Port half of a vehicle's free-flooding nose skin; ten a year, no moulds for injection or casting. X runs forward, Y from the centre plane, Z up from the deck, in mm.

It continues a hull of 162 radius (axis Z 1525, end X 860) and meets a side panel whose face is at Y 145, upper edge Z 1442, front edge X 1112. These pass through it: an eye plate 12 thick and 74 long at X 1099 and a 42 post at X 1437 on top; a foot block 88 wide, ending at X 1412, and a 104 camera at X 1531 below. A 66 lamp at X 1622, Z 1168 shines out from behind it, with its face 12 under the skin's outer face. The sonar looks out ahead of X 1664, Z 1277 to 1375.

Fixing points (X/Z): M6 at 1131/1226 and 1131/1357; M4 at 1648/1404, 1640/1249, 1618/1222, 1572/1150, 1657/1183 and 1608/1123; M5 on top at X 1039 and 1159, Y 11.

At 5 knots the water presses with 3.4 kPa.

A doubly curved skin at ten a year suits sheet formed hot over a plug. The material is 4 mm ABS, trimmed on the router, drilled in a jig and painted. The nose floods, so the skin carries only the flow and not the depth.

Splitting the nose on the centre plane lets this half lift off its plug sideways. It comes off the vehicle the same way, past the eye, post, foot and camera. Its edge stops 0.5 mm short of the centre plane.

The shape starts as the hull's round crown, runs through a hollow blend into the flat flank at Y 145, and draws in to the sonar's opening at the tip. A 2 mm gap is left to the side panel.

Post and camera have 2 mm of play all round, the foot has 2 mm at its side and front, and the eye has a slot of 86 × 16 mm. The lamp shines through a 68 mm hole and stands wholly behind the skin, so the skin comes off sideways without catching on it. Ten screw holes are drilled square to the surface.

The model, in CadQuery:

```python
"""Port fairing."""

import math
import cadquery as cq

CLEARANCE = {2: 2.4, 3: 3.4, 4: 4.5, 5: 5.5, 6: 6.6, 8: 9, 10: 11, 12: 13.5, 16: 17.5}
X, Y = cq.Vector(1, 0, 0), cq.Vector(0, 1, 0)


def sin(degrees):
    return math.sin(math.radians(degrees))


def cos(degrees):
    return math.cos(math.radians(degrees))


HULL_D = 324
HULL_R = HULL_D / 2
UPPER_Z = 1525
UPPER_X = (-1030, 850)
CAP_FLANGE = 10
SEAM_X = 1113
RIDGE_XS = (1039, 1159)
RIDGE_SCREW_Y = 11
SKIN_T, FLANK_Y, SEAM_GAP = 4, 145, 1
PANEL_TOP = 1443
PANEL_BOTTOM = 1126
SEAM_SCREW_OFF, SEAM_SCREW_ZS = 18, (1226, 1357)
FAIRING_AFT, FAIRING_OVERRUN = UPPER_X[1] + CAP_FLANGE + 2, 3
HULL_TOP = UPPER_Z + HULL_R
FAIRING_ROWS = [  # x, top, bottom, half width of the crown and of the flank, height of the crown and of the chin
    (820, HULL_TOP, 1048, HULL_R, FLANK_Y, HULL_R, 90),
    (1200, HULL_TOP, 1048, HULL_R, FLANK_Y, HULL_R, 90),
    (1320, 1680, 1048, 156, 139, 160, 90),
    (1405, 1663, 1053, 145, 127, 158, 90),
    (1480, 1634, 1066, 130, 112, 156, 92),
    (1550, 1591, 1085, 112, 95, 150, 95),
    (1612, 1535, 1116, 90, 76, 138, 98),
    (1657, 1472, 1163, 66, 57, 112, 92),
    (1686, 1413, 1218, 41, 37, 76, 68),
    (1700, 1362, 1288, 17, 16, 26, 26)]
CHIN_X, WINDOW_X, WINDOW_ZS, TRIM_R = 1295, 1664, (1277, 1375), 11
NOSE_SCREWS = ((1648, 1404), (1640, 1249), (1618, 1222), (1572, 1150), (1657, 1183), (1608, 1123))
LAMP_AT = (1622, 1168)
LAMP_D = 66
KEEL_X = (1300, 1412)
KEEL_Y = 44
POST_X = 1437
POST_D = 42
EYE_X = 1099
EYE_T = 12
CAMERA_AT = (1531, 0, 1057)
CAMERA_R = 52


def rod(start, end, d):
    return cq.Workplane(obj=cq.Solid.makeCylinder(d / 2, (end - start).Length, start, end - start))


def between(rows, s):
    """The row at fraction s of the way, on curves that pass through the given rows and never overshoot them."""
    steps = [math.hypot(b[0] - a[0], max(abs(v - u) for u, v in zip(a[1:], b[1:]))) for a, b in zip(rows, rows[1:])]
    rates = [[(v - u) / h for u, v in zip(a, b)] for a, b, h in zip(rows, rows[1:], steps)]
    slopes = [rates[0], *([2 * p * q / (p + q) if p * q > 0 else 0 for p, q in zip(a, b)] for a, b in zip(rates, rates[1:])), rates[-1]]
    k, s = 0, s * sum(steps)
    while k < len(steps) - 1 and s > steps[k]:
        s, k = s - steps[k], k + 1
    t, h = s / steps[k], steps[k]
    return [(1 + 2 * t) * (1 - t) ** 2 * a + t * (1 - t) ** 2 * h * p + t * t * (3 - 2 * t) * b + t * t * (t - 1) * h * q
            for a, b, p, q in zip(rows[k], rows[k + 1], slopes[k], slopes[k + 1])]


def skin_point(s, t):
    """The port side at station s. t runs down over the crown (0 to 1), a hollow blend (to 2), the flat flank (to 3) and the chin (to 4)."""
    x, top, bottom, crown, flank, high, low = between(FAIRING_ROWS, s)
    crown, flank = crown + FAIRING_OVERRUN, flank + FAIRING_OVERRUN
    leave = math.acos((crown + flank) / 2 / crown)
    y0, z0 = crown * math.cos(leave), top - high * (1 + math.sin(leave))
    z1 = z0 - 2 * (y0 - flank) * high / crown / math.tan(leave)
    if t <= 1:
        y, z = crown * math.sin(t * (math.pi / 2 + leave)), top - high * (1 - math.cos(t * (math.pi / 2 + leave)))
    elif t <= 2:
        y, z = flank + (y0 - flank) * (2 - t) ** 2, z0 + (z1 - z0) * (t - 1)
    elif t <= 3:
        y, z = flank, z1 + (bottom + low - z1) * (t - 2)
    else:
        y, z = flank * cos(90 * (t - 3)), bottom + low * (1 - sin(90 * (t - 3)))
    return cq.Vector(x, y - FAIRING_OVERRUN, z)


def skin_normal(s, t, step=1e-5):
    along = X if s in (0, 1) else skin_point(s + step, t) - skin_point(s - step, t)
    return along.cross(skin_point(s, t + step) - skin_point(s, t - step)).normalized()


def halve(test, low, high):
    """The value between low and high at which test turns true."""
    for _ in range(36):
        low, high = (low, (low + high) / 2) if test((low + high) / 2) else ((low + high) / 2, high)
    return low


def skin_spot(x, z=None, y=None):
    """Point and outward normal of the port side, at height z or, on the crown, at y."""
    s = halve(lambda s: skin_point(s, 0).x > x, 0, 1)
    t = halve(lambda t: skin_point(s, t).y > y, 0, 0.5) if z is None else halve(lambda t: skin_point(s, t).z < z, 0, 4)
    return skin_point(s, t), skin_normal(s, t)


def fairing_body(wall):
    """The port half of the nose as a solid, wall inside its outer face; it runs a little past the centre plane."""
    ribs, stations = [], 36
    for i in range(stations + 1):
        runs = [[skin_point(i / stations, k + j / n) - skin_normal(i / stations, k + j / n) * wall for j in range(n + 1)] for k, n in enumerate((10, 3, 1, 8))]
        corners = [runs[-1][-1], runs[-1][-1] - Y * 10, runs[0][0] - Y * 10, runs[0][0]]
        ribs.append(cq.Wire.assembleEdges([
            *(cq.Edge.makeSpline(run, parameters=[float(j) for j in range(len(run))]) for run in runs),
            *(cq.Edge.makeLine(a, b) for a, b in zip(corners, corners[1:]))]))
    return cq.Workplane(obj=cq.Solid.makeLoft(ribs))


def skin_hole(m, x, z=None, y=None):
    """The cutter of a clearance hole for a screw of size m, square to the skin."""
    at, normal = skin_spot(x, z, y)
    return rod(at + normal, at - normal * (SKIN_T + 4), CLEARANCE[m])


FAIRING_TRIM = [(FAIRING_AFT, PANEL_TOP + SEAM_GAP), (SEAM_X + SEAM_GAP, PANEL_TOP + SEAM_GAP), (SEAM_X + SEAM_GAP, PANEL_BOTTOM), (CHIN_X, PANEL_BOTTOM), (CHIN_X, 1000),
                (1750, 1000), (1750, WINDOW_ZS[0]), (WINDOW_X, WINDOW_ZS[0]), (WINDOW_X, WINDOW_ZS[1]), (1750, WINDOW_ZS[1]), (1750, 1750), (FAIRING_AFT, 1750)]
TRIM_ROUNDED = [FAIRING_TRIM[i] for i in (1, 3, 7, 8)]
EYE_SLOT, KEEL_R, FAIRING_PLAY = (86, EYE_T + 4, 4), 30, 2

trim = (
    cq.Workplane("XZ", origin=(0, SEAM_GAP / 2, 0))
    .polyline(FAIRING_TRIM).close()
    .extrude(-HULL_D)
    .edges("|Y")
    .filter(lambda e: (round(e.Center().x), round(e.Center().z)) in TRIM_ROUNDED)
    .fillet(TRIM_R)
)
part = fairing_body(0).cut(fairing_body(SKIN_T)).intersect(trim)

eye = (
    cq.Workplane("XY", origin=(EYE_X, 0, 1600))
    .rect(EYE_SLOT[0], EYE_SLOT[1])
    .extrude(100)
    .edges("|Z").fillet(EYE_SLOT[2])
)
post = cq.Workplane("XY", origin=(POST_X, 0, 1600)).circle(POST_D / 2 + FAIRING_PLAY).extrude(100)
keel = (
    cq.Workplane("XY", origin=(KEEL_X[1] + FAIRING_PLAY - 100, 0, 1000))
    .rect(200, 2 * (KEEL_Y + FAIRING_PLAY))
    .extrude(140)
    .edges("|Z").fillet(KEEL_R + FAIRING_PLAY)
)
camera = cq.Workplane("XY", origin=(CAMERA_AT[0], 0, 1000)).circle(CAMERA_R + FAIRING_PLAY).extrude(140)
part = part.cut(eye).cut(post).cut(keel).cut(camera)

lamp, axis = skin_spot(*LAMP_AT)
part = part.cut(rod(lamp + axis * 5, lamp - axis * 30, LAMP_D + FAIRING_PLAY))

for z in SEAM_SCREW_ZS:
    part = part.cut(skin_hole(6, SEAM_X + SEAM_SCREW_OFF, z))
for x, z in NOSE_SCREWS:
    part = part.cut(skin_hole(4, x, z))
for x in RIDGE_XS:
    part = part.cut(skin_hole(5, x, y=RIDGE_SCREW_Y))

result = part
```
